The sliding part of a hand screw press carries the upper die. Heights are from its lower end, press open.

- Guide: 12.2 mm bore from 2 to 25 mm; play 0.02 to 0.06 mm. Stroke 35 mm. With no die fitted it must stop by 37 mm.
- Above 25 mm: a 24 mm chamber. On its floor stands a spring, 22 mm outside and 19.4 mm inside, pushing up at 84 mm.
- Spindle: 12 mm tip ending at 88 mm, on a loose pad, 12.7 x 3 mm. Two 3 x 18 mm dowels at 93.5 mm, 5 mm either side of the axis, tie the ram to the tip's groove.
- A 23 mm rubber ring lies on top, at 98 mm.
- A fixed 3.5 mm key at 19.5 mm, reaching to 4.5 mm from the axis, prevents turning.
- Die: 12 mm head, M6 stud 9.5 mm long.
- Load 8 kN; 2,000 a year.

Medium carbon steel C45 is strong enough here: at the chamfered nose, the weakest section, 8000 / 70 = 114 MPa. The ram is turned from bar, and its stem is ground to 12.17 mm for 0.03 mm of play.

A 3.7 mm slot takes the key. Its lower end and upper end both stay clear of the key, by 2.6 mm at full stroke. If the die is missing, a 16 mm shoulder lands on the chamber's floor after 36 mm, at 95 MPa, before the key can be hit.

The head is 23 mm across. The spring pushes on its underside, and a pocket 13 mm wide and deep holds the pad, the tip and grease. The dowels press into 2.98 mm holes. A flat beside the holes, 9 mm from the axis, lets them be pressed flush, which centres them.

The M6 thread is 11 mm deep, so the die's head seats first.

The part in FreeCAD (millimetres):

```python
"""Ram."""

from math import radians, tan

import FreeCAD as App
import Part
from FreeCAD import Vector

BARREL_TOP = 198
SEAT_Z = 25
GUIDE_D = 12.2  # ram guide and the standard 12.2 seat for lower dies
CHAMBER_D, CHAMBER_Z = 24, 97
KEY_Z = 91.5
NUT_L = 23
TIP_D = 12
GROOVE_Z = 5.5
STUD_M = 6
STEM_D, RAM_L, RAM_HEAD_D, RAM_HEAD_L = GUIDE_D - 0.03, 98, CHAMBER_D - 1, 14
STOP_D, OVERRUN = 16, 1  # with a die out, this shoulder lands on the chamber's floor, so far past the stroke
POCKET_D = TIP_D + 1
POCKET_L = 13
THRUST_H = 3
PIN_L = 18
PIN_X = 5
PIN_HOLE = 2.98
PIN_FLAT_W = 6
STEM_RELIEF_D, STEM_RELIEF_L = 11.6, 2
SLOT_W, SLOT_FLOOR, SLOT_SPARE = 3.7, 4, 1.5
BUFFER_H = 5
DIE_TAP, DIE_DRILL = 11, 14  # the standard M6 socket for upper dies
UPPER_L = 2.5
HOLDER_H = 5
STEP_H = 4
LOWER_PROUD = 0.5
BREAK = 0.5  # chamfer on turned edges
RAM_Z = BARREL_TOP - NUT_L - BUFFER_H - RAM_L  # its nose stays below the barrel's mouth, so dies of any width clear it
TIP_Z = RAM_Z + RAM_L - POCKET_L + THRUST_H
ANVIL_Z = SEAT_Z + HOLDER_H + STEP_H + LOWER_PROUD
STROKE = RAM_Z - UPPER_L - ANVIL_Z
PIN_Z = TIP_Z + GROOVE_Z - RAM_Z
STOP_Z = CHAMBER_Z - RAM_Z + STROKE + OVERRUN
SLOT_FROM, SLOT_TO = KEY_Z - RAM_Z - BUFFER_H, KEY_Z - RAM_Z + STROKE + OVERRUN + SLOT_SPARE  # its ends never reach the key


def blind_hole(d, tap_depth, drill_depth):
    """A blind M6 hole, sunk from z = 0 toward +z, with the drill's point."""
    core = (d - 1) / 2
    thread = Part.makeCylinder(d / 2, tap_depth)
    drill = Part.makeCylinder(core, drill_depth)
    point = Part.makeCone(core, 0, core * tan(radians(31)), Vector(0, 0, drill_depth))
    return thread.multiFuse([drill, point])


stem = Part.makeCylinder(STEM_D / 2, STOP_Z - STEM_RELIEF_L)
relief = Part.makeCylinder(STEM_RELIEF_D / 2, STEM_RELIEF_L, Vector(0, 0, STOP_Z - STEM_RELIEF_L))
stop = Part.makeCylinder(STOP_D / 2, RAM_L - RAM_HEAD_L - STOP_Z, Vector(0, 0, STOP_Z))
head = Part.makeCylinder(RAM_HEAD_D / 2, RAM_HEAD_L, Vector(0, 0, RAM_L - RAM_HEAD_L))
ram = stem.multiFuse([relief, stop, head])
end_edges = [e for e in ram.Edges if min(abs(e.CenterOfMass.z), abs(e.CenterOfMass.z - RAM_L)) < 1e-4]
ram = ram.makeChamfer(BREAK, end_edges)
pocket = Part.makeCylinder(POCKET_D / 2, POCKET_L, Vector(0, 0, RAM_L - POCKET_L))
ram = ram.cut(pocket)

pin_flat = Part.makeBox(RAM_HEAD_D, RAM_HEAD_D, PIN_FLAT_W, Vector(-RAM_HEAD_D / 2, PIN_L / 2, PIN_Z - PIN_FLAT_W / 2))
pin_holes = [
    Part.makeCylinder(PIN_HOLE / 2, 2 * RAM_HEAD_D, Vector(side * PIN_X, -RAM_HEAD_D, PIN_Z), Vector(0, 1, 0))
    for side in (-1, 1)
]

r = SLOT_W / 2
a, b = Vector(-r, SLOT_FLOOR, SLOT_FROM), Vector(r, SLOT_FLOOR, SLOT_FROM)
c, d = Vector(r, SLOT_FLOOR, SLOT_TO), Vector(-r, SLOT_FLOOR, SLOT_TO)
outline = Part.Wire([
    Part.Arc(a, Vector(0, SLOT_FLOOR, SLOT_FROM - r), b).toShape(),
    Part.LineSegment(b, c).toShape(),
    Part.Arc(c, Vector(0, SLOT_FLOOR, SLOT_TO + r), d).toShape(),
    Part.LineSegment(d, a).toShape(),
])
slot = Part.Face(outline).extrude(Vector(0, STEM_D, 0))

result = ram.cut(pin_flat).cut(pin_holes).cut(slot).cut(blind_hole(STUD_M, DIE_TAP, DIE_DRILL))
Part.show(result)
```
